This shaft turns a feed screw at 60 rpm in a pellet hopper. Measure from the outer face of the front bearing.

- Bearings: two 12 x 28 x 8 mm, at 0 to 8 and 449.5 to 457.5 mm. The shaft must draw out forward through the rear one, and thrusts against it when feeding.
- Lip seal for a 14 mm shaft, at 439.5 to 446.5 mm.
- Eleven screw flights, 55 mm across, are welded on between 28 and 436 mm. The trough leaves them 3 mm all round.
- Drive: a slot 7.15 mm wide in a 20 mm bronze slider. It starts at 458 mm, is 13 mm deep, and must slip on lengthwise.

A jam gives 6 N m, or 218 N sideways at a flight's edge. Feed dust and brackish damp; it gets washed. 50 a year.

The seal asks for 14 mm, so the question is whether 14 mm also survives a jam. With 218 N at mid-span the shaft bends by 218 x 449.5³ / (48 x 193,000 x 1,886) = 1.1 mm, so the flights stay off the trough. The stress is about 91 MPa.

Bright 304 bar keeps its drawn surface under seal and flights, and stands washing. Only the ends are turned, to 11.97 mm, which slips into the 12 mm bearings. The 1 mm shoulder at the rear carries the feeding thrust.

Behind the rear bearing two flats leave a tang 7 mm thick and 13 mm long. It drives the slider, needs no screw, and passes through the bearing when the shaft is drawn. There 6 N m gives a shear stress of 56 MPa at most. Chamfers of 0.6 mm at both ends help it into the bearings. The flights weld to the same alloy, and the whole is passivated afterwards.

The part in build123d (millimetres):

```python
"""Auger shaft."""

from build123d import *

PLATE = 6
TROUGH_END = 62
CAP_Y = -379
BEARING_W = 8
SHAFT_D, JOURNAL_D, SHAFT_END, TANG_W, TANG_L = 14, 11.97, 93, 7, 13
END_FLOAT = 1.5  # feeding presses the auger on its rear bearing; in reverse the front one slides so far, up to its retainer
SHAFT_START = CAP_Y + END_FLOAT
BLOCK_L = 12
BRACKET_Y = TROUGH_END + PLATE + BLOCK_L
SIDES = (-1, 1)


def block(x, y, z, mode=Mode.ADD):
    """A box between two values on each axis."""
    with Locations((sum(x) / 2, sum(y) / 2, sum(z) / 2)):
        Box(*(abs(b - a) for a, b in (x, y, z)), mode=mode)


def outline(points, plane=Plane.XY):
    return Face(Wire.make_polygon([plane.from_local_coords(p) for p in points]))


def turned(points, mode=Mode.ADD):
    """Revolves a (radius, z) outline about z."""
    revolve(outline(points, Plane.XZ), Axis.Z, mode=mode)


SHAFT_L, SHAFT_REAR = SHAFT_END - SHAFT_START, BRACKET_Y - BEARING_W - SHAFT_START
SHAFT_PROFILE = [(JOURNAL_D / 2 - 0.6, 0), (JOURNAL_D / 2, 0.6), (JOURNAL_D / 2, BEARING_W), (SHAFT_D / 2, BEARING_W), (SHAFT_D / 2, SHAFT_REAR - 1), (SHAFT_D / 2 - 0.3, SHAFT_REAR),
                 (JOURNAL_D / 2, SHAFT_REAR), (JOURNAL_D / 2, SHAFT_L - 0.6), (JOURNAL_D / 2 - 0.6, SHAFT_L)]

with BuildPart() as part:
    turned([(0, 0), *SHAFT_PROFILE, (0, SHAFT_L)])
    for s in SIDES:
        block((s * TANG_W / 2, s * SHAFT_D), (-SHAFT_D, SHAFT_D), (SHAFT_L - TANG_L, SHAFT_L), Mode.SUBTRACT)

result = part.part
```
